Cover a motor controller and carry its two plugs. From the centre of the rim, z up: the box below is 65 x 42.3 mm, with 2.2 mm screws at (±29.5, ±18.15). Two M12 plug shells stand at (−19.7, ±11.25), each with a knurled seat 11.53 mm across and 4.5 mm long, under a 14 mm flange and a 13 x 1.5 mm O-ring; their nuts are tightened to 0.6 Nm. A circuit board hangs with its top at z 0 on M2 screws at (−8, ±14) and (26, ±7). Its driver at (7.5, −2) sheds about 2 W through a soft pad, 12 mm square, 2 mm thick, 3 W/mK. Six lamps shine at y 13.2, x 1.3 to 26.3, and a 20 x 2 mm light bar at (13.3, 17.2). The shells need earthing. Yearly: 4,000.

Heat, earth and plug torque all call for metal, and the shape for a die casting: A380 with 2 mm walls.

Most of the lid is 6 mm high. Under the plugs it rises to 12.2 mm, because each shell needs a 2.3 mm seal recess and 4.5 mm of grip, together 6.8 mm, and would otherwise strike the board. The bores are reamed to 11.5 mm, so the knurled seats press in by 0.03 mm and hold against the nuts' torque. The recess, 15.6 mm across at its floor, leaves 1.3 mm of width for the O-ring's 1.5 mm cord.

Four bosses reach down to the board. A fifth ends 1.5 mm above it and squeezes the 2 mm pad; that path is 0.0015 / (3 × 0.012²) = 3.5 K/W, about 7 K at 2 W.

The corner screws' recesses go 2.1 mm deep into a 2 mm top. With plain bosses only 0.2 mm of metal would join the seats to the top at x 29.5, and 0.4 mm at x −29.5, too thin to cast. So each screw boss has a collar 7.4 mm across, from the underside of the top to 1.9 mm below the seat; that leaves 1 mm round the 5.4 mm recess, which still fills over so short a height. At x −29.5 it also fills a slit of under 0.1 mm between the screw's boss and the plug's, which no die could form.

The lamp openings are cast. They, the light bar's slot and the seal recesses would drag in the die if their walls were straight; they have 1.5° of draft, opening outward, which adds at most 0.06 mm a side. Screw holes and plug seats are made in one jig. Paint leaves the seats and board bosses bare, so the shells are earthed through the lid.

The model, in CadQuery:

```python
"""Lid."""

import math
import cadquery as cq

CORE_DRAFT = 1.5
LEAD_IN = 0.3
PITCH = {1.6: 0.35, 2: 0.4, 2.5: 0.45, 3: 0.5, 5: 0.8}
BOX_L = 65
BOX_W = 42.3
BOX_R = 2
WALL = 2
LID_H, PLATEAU_H, PLATEAU_R, PLATEAU_SLOPE, PLATEAU_BLEND = 6, 12.2, 12.7, 25, 7
LID_SCREWS = [(x * (BOX_L / 2 - 3), y * (BOX_W / 2 - 3)) for x in (-1, 1) for y in (-1, 1)]
CORNER_R = 2.7
RECESS_D = 5.4
RECESS_DEPTH = 2.1
SEAT_COLLAR_D, SEAT_COLLAR_H = 7.4, 1.9  # round each screw boss; from the seat down, level with the plugs' collars
PLUG_X = -19.7
PLUG_Y = 11.25
SEAL_D = 15.6
SEAL_DEPTH = 2.3
SHELL_D = 11.5
SHELL_GRIP = 4.5
COLLAR_Z = 8.2
LAMPS, LAMP_D = [(26.3 - 5 * i, 13.2) for i in range(6)], 3.2
BAR_X, BAR_Y, BAR_W, BAR_STEP, BAR_LAMPS = 13.3, 17.2, 2, 2, 10
POWER_SCREWS = [(-8, -14), (-8, 14), (26, -7), (26, 7)]
LID_BOSS_D = 4.8
DRIVER = (7.5, -1.96)
HEAT_PAD = (12, 12)
HEAT_GAP = 1.5


def spread(shape, places):
    """Copies a shape to each place."""
    return cq.Workplane().pushPoints(places).eachpoint(lambda loc: shape.moved(loc))


def turned(points):
    """Revolves a half section, (radius, z) about Z."""
    return cq.Workplane("XZ").polyline(points).close().revolve(360, (0, 0), (0, 1)).val()


def pins(z, d, length, places, taper):
    """Drafted round pins that start at height z with diameter d; a negative length runs down."""
    end = d / 2 - abs(length) * math.tan(math.radians(taper))
    along = cq.Vector(0, 0, math.copysign(1, length))
    return spread(cq.Solid.makeCone(d / 2, end, abs(length), cq.Vector(0, 0, z), along), places)


def rounded(length, width, r):
    return cq.Sketch().rect(length, width).vertices().fillet(r).reset()


def flared(at, size, r, height, angle):
    """A rounded rectangle that widens upward."""
    grow = height * math.tan(math.radians(angle))
    wide = rounded(size[0] + 2 * grow, size[1] + 2 * grow, r + grow)
    return (
        cq.Workplane(origin=at)
        .placeSketch(rounded(*size, r), wide.moved(cq.Location((0, 0, height))))
        .loft(ruled=True)
    )


def box_outline(inset=0):
    return rounded(BOX_L - 2 * inset, BOX_W - 2 * inset, BOX_R if inset < 1 else 1)


def lid_top(inset):
    """All that lies under the lid's top: the flat, the plateau under the plugs and the blend between them."""
    r = PLATEAU_R - inset
    z = LID_H - inset
    plateau = (
        cq.Workplane(origin=(PLUG_X + r - 20, 0, z))
        .placeSketch(rounded(40, 2 * (PLUG_Y + r), r))
        .extrude(PLATEAU_H - LID_H, taper=PLATEAU_SLOPE)
    )
    return (
        cq.Workplane()
        .rect(3 * BOX_L, 2 * BOX_W)
        .extrude(z)
        .union(plateau)
        .edges(cq.selectors.BoxSelector((-60, -30, z - 0.1), (0, 30, z + 0.1)))
        .fillet(PLATEAU_BLEND)
        .faces(">Z")
        .edges()
        .fillet(1.4)
    )


PLUGS = [(PLUG_X, -PLUG_Y), (PLUG_X, PLUG_Y)]
LID_SEATS = [(x, y, (PLATEAU_H if x < 0 else LID_H) - RECESS_DEPTH) for x, y in LID_SCREWS]
SEAL_Z = PLATEAU_H - SEAL_DEPTH
BAR_SIZE = (BAR_STEP * BAR_LAMPS, BAR_W)


def lid_casting():
    """Origin at the middle of its rim."""
    lid = (
        cq.Workplane()
        .placeSketch(box_outline())
        .extrude(PLATEAU_H + 1, taper=CORE_DRAFT)
        .intersect(lid_top(0))
    )
    lid = (
        lid.faces()
        .filter(lambda f: abs(f.normalAt().z) < 0.1)
        .edges()
        .filter(lambda e: e.BoundingBox().zmin > 1)
        .fillet(0.6)
    )

    core = (
        cq.Workplane()
        .placeSketch(box_outline(WALL))
        .extrude(PLATEAU_H, taper=CORE_DRAFT)
        .intersect(lid_top(WALL))
        .cut(pins(PLATEAU_H, 2 * CORNER_R + 0.9, -PLATEAU_H, LID_SCREWS, 2))
    )
    for x, y, z in LID_SEATS:  # collars that join the sunk seats to the top
        core = core.cut(pins(z - SEAT_COLLAR_H, SEAT_COLLAR_D, LID_H, [(x, y)], -2))
    core = (
        core.cut(pins(PLATEAU_H, SEAL_D + 2.6, COLLAR_Z - PLATEAU_H, PLUGS, 3))
        .cut(pins(COLLAR_Z, SEAL_D + 0.8, SEAL_Z - SHELL_GRIP - COLLAR_Z, PLUGS, 3))
        .cut(pins(0, LID_BOSS_D, PLATEAU_H, POWER_SCREWS, -2))
        .cut(flared((*DRIVER, HEAT_GAP), HEAT_PAD, 1, LID_H, 10))
    )
    lid = lid.cut(core)

    side = 6 + 2 * 4 * math.tan(math.radians(2))
    for x, y, z in LID_SEATS:  # recesses, open to the corners
        corner = (
            cq.Workplane(origin=(x + math.copysign(1.4, x), y + math.copysign(1.4, y), z))
            .rect(6, 6)
            .workplane(offset=4)
            .rect(side, side)
            .loft(ruled=True)
        )
        lid = lid.cut(pins(z, RECESS_D, 4, [(x, y)], -2)).cut(corner)

    # seal recesses, lamp openings and the bar's slot open outward, to leave the die
    return (
        lid.cut(pins(SEAL_Z, SEAL_D, SEAL_DEPTH + 1, PLUGS, -CORE_DRAFT))
        .cut(pins(LID_H - WALL, LAMP_D, WALL + 1, LAMPS, -CORE_DRAFT))
        .cut(flared((BAR_X, BAR_Y, LID_H - WALL), BAR_SIZE, 0.6, WALL + 1, CORE_DRAFT))
    )


# A tapped hole, drilled two pitches deeper than its thread.
tap_r, drill_r = 2 / 2, (2 - PITCH[2]) / 2
tap_depth, drill_depth = 4.1, 4.1 + 2 * PITCH[2]
tapped = turned([
    (0, 0), (tap_r, 0), (tap_r, tap_depth), (drill_r, tap_depth),
    (drill_r, drill_depth), (0, drill_depth + 0.6 * drill_r),
])

# The reamed bore for a plug's shell, with its lead-in.
shell_r, shell_end = SHELL_D / 2, SEAL_Z - SHELL_GRIP - 1
bore = turned([
    (0, SEAL_Z), (shell_r + LEAD_IN, SEAL_Z), (shell_r, SEAL_Z - LEAD_IN),
    (shell_r, shell_end), (0, shell_end),
])

result = (
    lid_casting()
    .cut(spread(cq.Solid.makeCylinder(2.4 / 2, PLATEAU_H + 1, cq.Vector(0, 0, -0.5)), LID_SCREWS))
    .cut(spread(tapped, POWER_SCREWS))
    .cut(spread(bore, PLUGS))
)
```
